A thumb starts and stops our toy quadcopter with this button. It works a small switch on the circuit board deep below the top panel. Heights are z above the floor, in mm, on the button's upright axis.

The switch's knob is 3.5 across with its top at z 50.4; it needs 2.6 N and moves 0.25. The panel has a six-sided opening, 10.2 across flats, with its face at z 65.1 over the axis, curved to a ball of radius 130. The ball's centre lies 12.8 behind the axis, so the face falls almost 6° toward the nose there. The edge round the opening reaches down to z 62.6. Beneath lies a six-sided cup, 12.8 across flats at its floor, z 60.3, with a 9.2 hole in the middle.

The button goes into the cup before the panel closes over it. It must not fall out, rattle the switch on, or stand above the panel. Its colour matches the panel. Make 30,000 a year.

The thumb and the switch are about 14 mm apart, so the button is a cap with a long stem. I mould it in coloured ABS like a visible trim piece.

The cap is six-sided, 9.9 mm across flats at its foot, which leaves about 0.2 mm to the opening on each flat and keeps it from turning. Its top follows the panel's curve, 0.6 mm below it, with a 0.3 mm chamfer. It is hollow, with walls of about 1 mm, so the visible face does not sink.

A flange 1.2 mm thick and 12 mm across flats keeps it under the panel. The flange sits from z 60.9 to 62.1. That leaves 0.5 mm above, so the panel can never hold the switch down, and 0.6 mm below, more than the switch's 0.25 mm travel. But when the quadcopter is turned over, the button slides out by that 0.5 mm. Sunk only 0.2 mm, it would then stand 0.3 mm above the panel, which it must not; sunk 0.6 mm, it stays 0.1 mm below. Pressed, it lies 0.85 mm down, which a thumb still reaches in an opening 10 mm across.

A plain six-sided flange would go into the cup six ways round, and the button's sloping top suits only one. Half a turn out, an edge would stand 0.4 mm above the panel. So the flange has a lug 1.5 mm wide that stands out 1.4 mm, on the side that faces forward and to the right. The flange has less than 1 mm of room across the cup, so any other way round the lug stops on the cup's rim and the panel does not close.

I ask the cup's designer for a notch for the lug: 2.2 mm wide, right through the wall, from rim to floor. On that side the wall stands clear of the bridge that carries the cup. Without the notch the button does not go in.

The stem is a cross of two ribs, 2.2 mm wide and 0.5 mm thick where it stands on the knob. It widens slightly upward, so it leaves the mould. A round stem would be a solid 2.5 mm at the top, under a face of 1.1 mm, and would leave a sink mark in the middle of the face. The ribs are 0.64 mm thick there, or 0.58 of the face's thickness, within the usual limit of 0.6. With both ends hinged the cross would buckle near 60 N, and the switch needs 2.6 N.

The model, in CadQuery:

```python
"""Power button. z is the height above the floor; the button's upright axis stands at x 0, y 19.8, and the nose is toward +y."""

import math
import cadquery as cq

DRAFT = 1
PLAY = 0.1
CROWN_R, CROWN_Y, CROWN_Z = 130, 7, 65.7
BUTTON_R, BUTTON_Y, BUTTON_SUNK = 5.6, 19.8, 0.6  # sunk by more than its play of 0.5 under the panel
BUTTON_FLANGE_Z = 60.9
BUTTON_FLANGE_T = 1.2
LUG_W, LUG_L = 1.5, 1.4
STEM_W, STEM_T, STEM_DRAFT = 2.2, 0.5, 0.3
BOARD_SIZE = (36, 50, 1)
BOARD_Z = 44.4
BOARD_TOP = BOARD_Z + BOARD_SIZE[2]
SWITCH_H = 5


def tan(degrees):
    return math.tan(math.radians(degrees))


def crown(depth=0):
    """The ball whose cap is the top of the body, depth under the top panel's face."""
    plane = cq.Plane(origin=(0, CROWN_Y, CROWN_Z - CROWN_R), xDir=(0, 0, -1), normal=(1, 0, 0))
    return cq.Workplane(plane).sphere(CROWN_R - depth)


def crown_z(x, y, depth=0):
    return CROWN_Z - CROWN_R + math.sqrt((CROWN_R - depth) ** 2 - x * x - (y - CROWN_Y) ** 2)


def hexagon_plan(r):
    corners = [(r * math.cos(math.radians(a)), r * math.sin(math.radians(a))) for a in range(30, 390, 60)]
    return cq.Sketch().polygon(corners + corners[:1]).vertices().fillet(0.8).reset()


def hexagon(r, z0, z1, draft=0):
    """A six-sided prism about the power button's axis."""
    bottom = hexagon_plan(r)
    top = hexagon_plan(r - (z1 - z0) * tan(draft)).moved(cq.Location(cq.Vector(0, 0, z1 - z0)))
    return cq.Workplane("XY", origin=(0, BUTTON_Y, z0)).placeSketch(bottom, top).loft(ruled=True)


button = (
    hexagon(BUTTON_R + PLAY, BUTTON_FLANGE_Z, CROWN_Z + 1, DRAFT)
    .intersect(crown(BUTTON_SUNK))
    .faces("%SPHERE")
    .edges()
    .chamfer(0.3)
)

# A flange keeps it under the panel, and a stem stands on the switch
button = button.union(hexagon(BUTTON_R + 1.3, BUTTON_FLANGE_Z, BUTTON_FLANGE_Z + BUTTON_FLANGE_T))

# A lug on the flange's front right side fits a notch in the cup, so that the button goes in one way only
flange_side = (BUTTON_R + 1.3) * math.cos(math.radians(30))
lug = (
    cq.Workplane("XY", origin=(0, BUTTON_Y, BUTTON_FLANGE_Z))
    .transformed(rotate=(0, 0, 60))
    .center(flange_side, 0)
    .rect(2 * LUG_L, LUG_W)
    .extrude(BUTTON_FLANGE_T)
)
button = button.union(lug)

hollow = hexagon(BUTTON_R - 1.1, BUTTON_FLANGE_Z, CROWN_Z, DRAFT).intersect(crown(BUTTON_SUNK + 1.1))
button = button.cut(hollow)

# The stem is a cross of thin ribs, which spares the face a sink mark
stem_z = BOARD_TOP + SWITCH_H
stem_h = crown_z(0, BUTTON_Y, BUTTON_SUNK + 0.6) - stem_z
for length, width in ((STEM_W, STEM_T), (STEM_T, STEM_W)):
    rib = (
        cq.Workplane("XY", origin=(0, BUTTON_Y, stem_z))
        .rect(length, width)
        .extrude(stem_h, taper=-STEM_DRAFT)
    )
    button = button.union(rib)

result = button
```
